Design one blade of a folding two-blade propeller for a spraying drone, turning clockwise seen from above. The propeller is 750 mm across with 279 mm of pitch, to which the motor is matched. Top speed is 4,400 rpm, with 70 N of lift on each blade.

Origin: the blade's vertical pivot, 33 mm from the rotor's axis, at half the depth of the root.

- The root turns between two 20 mm shims, 12 mm apart.
- A bronze sleeve, 13 mm outside and 12 mm long, is held fast in the root and turns on the hub's bush.
- The hub's middle post has a flat face 16 mm from the pivot. The blade must swing about 90° both ways past it.

Blades strike crops and stones and get replaced, so they must be cheap and alike in weight. They meet sun and pesticide. 1,200 a year.

Cheap, identical blades with a twisted aerofoil point to injection moulding. PA6-GF30 is stiff and strong for a moulding, and takes the bronze sleeve as an insert.

Pull governs the root. About 0.10 kg, centred 163 mm from the rotor's axis, gives 0.10 × 0.163 × 461² = 3.5 kN. The root is 30 mm wide, which clears the post by 1 mm, and 12 mm deep. A solid lump would mould badly, so a 20 mm boss and a 3 mm rim stand on a 6 mm web. Beside the sleeve that leaves 180 mm², or 19 MPa on average; the peak at the eye is higher and needs a spin test.

Lift also bends the shank, which is 30 x 6 mm. On a stiff blade, 70 N about 0.21 m beyond it would give 14.7 N·m, or 82 MPa. But the blade flexes and the pull straightens it, which leaves the lift a lever of about √(EI / pull) = √(9,500 × 540 / 3,500) = 38 mm. That is 2.7 N·m, or 15 MPa. The pull bends the shank too, because within 40 mm beyond it the middle of the blade's section sinks to about 2 mm below the shank's. Averaged over the 38 mm lever the drop is about 0.8 mm, and 3,500 × 0.8 gives 2.8 N·m the same way as the lift, or 16 MPa. With the pull's 19 MPa the shank bears about 50 MPa, half of what damp PA6-GF30 stands. This is an estimate, so the spin test must be run in air, with the blades lifting at 4,400 rpm.

The blade is widest 112 mm from the rotor's axis, at 71 mm seen from above, and about 6 mm thick there. It thins to 17 x 1.4 mm at the tip, which keeps mass away from the end. The pitch sets its angle: 21.6° at the widest place, 6.8° at the tip. Toward the root it flattens into the shank.

The part in build123d (millimetres):

```python
"""Blade CW. A folding blade along +x from its pivot, which turns clockwise seen from above."""

import math
from build123d import *

PROP_D, PROP_PITCH, BLADE_PIVOT, ROOT_R, ROOT_T, SHANK_T = 750, 279, 33, 15, 12, 6
EYE_BOSS, EYE_RIM, RIM_RAMP = 20, 3, 11  # a boss and a horseshoe rim on each face deepen the eye, and keep its walls fit to mould
EYE_D = 13
BLADE = [(50, ROOT_R, -ROOT_R, SHANK_T, SHANK_T, 0, 0), (62, 16, -20, 6, 4.5, 0.2, 0), (75, 18, -33, 6.1, 2, 0.5, 0), (90, 21, -43, 6.2, 1, 0.8, 0), (112, 24, -47, 6.3, 0.8, 1, 0), (160, 25, -43, 6, 0.8, 1, 0),
         (240, 23, -32, 4.8, 0.8, 1, 0), (320, 18, -21, 3.3, 0.8, 1, 1), (355, 13, -16, 2.4, 0.8, 1, 2), (PROP_D / 2, 4, -13, 1.4, 0.8, 1, 2.5)]
CAMBER, BLADE_STEP = 0.025, 12.5  # the aerofoil, and the step along the blade from one section to the next


def outline(points, plane=Plane.XY):
    with BuildSketch(plane) as sketch:
        with BuildLine():
            Polyline(*points, close=True)
        make_face()
    return sketch.sketch


def blade_rows():
    """The blade's table at even steps, on curves that never overshoot it."""
    rates = [[(v - u) / (b[0] - a[0]) for u, v in zip(a, b)] for a, b in zip(BLADE, BLADE[1:])]
    slopes = [rates[0], *([2 * p * q / (p + q) if p * q > 0 else 0 for p, q in zip(a, b)] for a, b in zip(rates, rates[1:])), rates[-1]]
    rows = []
    for i in range(round((BLADE[-1][0] - BLADE[0][0]) / BLADE_STEP) + 1):
        r = BLADE[0][0] + i * BLADE_STEP
        k = max(j for j in range(len(BLADE) - 1) if BLADE[j][0] <= r)
        h = BLADE[k + 1][0] - BLADE[k][0]
        t = (r - BLADE[k][0]) / h
        rows.append([(1 + 2 * t) * (1 - t) ** 2 * a + t * (1 - t) ** 2 * h * p + t * t * (3 - 2 * t) * b + t * t * (t - 1) * h * q for a, b, p, q in zip(BLADE[k], BLADE[k + 1], slopes[k], slopes[k + 1])])
    return rows


def camber_line(row):
    """Points from leading to trailing edge on the middle of a blade's section, each with its half thickness."""
    r, lead, trail, thick, land, share, rise = row
    slope, points = share * PROP_PITCH / (2 * math.pi * r), []
    for u in (0, 0.03, 0.1, 0.2, 0.33, 0.5, 0.67, 0.84, 1):
        y = lead + u * (trail - lead)
        z = rise + y * slope + share * CAMBER * (lead - trail) * 4 * u * (1 - u)
        points.append((Vector(r - BLADE_PIVOT, -y, z), (land + (thick - land) * 2.6 * math.sqrt(u) * (1 - u)) / 2))
    return points


def blade_section(row):
    line, steps = camber_line(row), [0, 0.05, 0.12, 0.22, 0.34, 0.5, 0.67, 0.84, 1]
    top, bottom = ([p + Vector(0, 0, way * half) for p, half in line] for way in (1, -1))
    return Face(Wire([Edge.make_spline(top, parameters=steps), Edge.make_line(top[-1], bottom[-1]), Edge.make_spline(bottom, parameters=steps), Edge.make_line(bottom[0], top[0])]))


shank = BLADE[0][0] - BLADE_PIVOT
with BuildPart() as part:
    with BuildSketch():
        Circle(ROOT_R)
        Rectangle(shank, 2 * ROOT_R, align=(Align.MIN, Align.CENTER))
    extrude(amount=ROOT_T / 2, both=True)
    for way in (1, -1):
        extrude(outline([(shank, way * SHANK_T / 2), (shank, way * ROOT_T / 2), (shank - RIM_RAMP, way * ROOT_T / 2)], Plane.XZ), ROOT_R, both=True, mode=Mode.SUBTRACT)
        with BuildSketch(Plane.XY.offset(way * SHANK_T / 2)):
            SlotCenterPoint((shank / 2, 0), (shank, 0), 2 * (ROOT_R - EYE_RIM))
        extrude(amount=way * ROOT_T, mode=Mode.SUBTRACT)
    Cylinder(EYE_BOSS / 2, ROOT_T)
    Cylinder(EYE_D / 2, ROOT_T, mode=Mode.SUBTRACT)
    loft([blade_section(row) for row in blade_rows()])

result = part.part
```
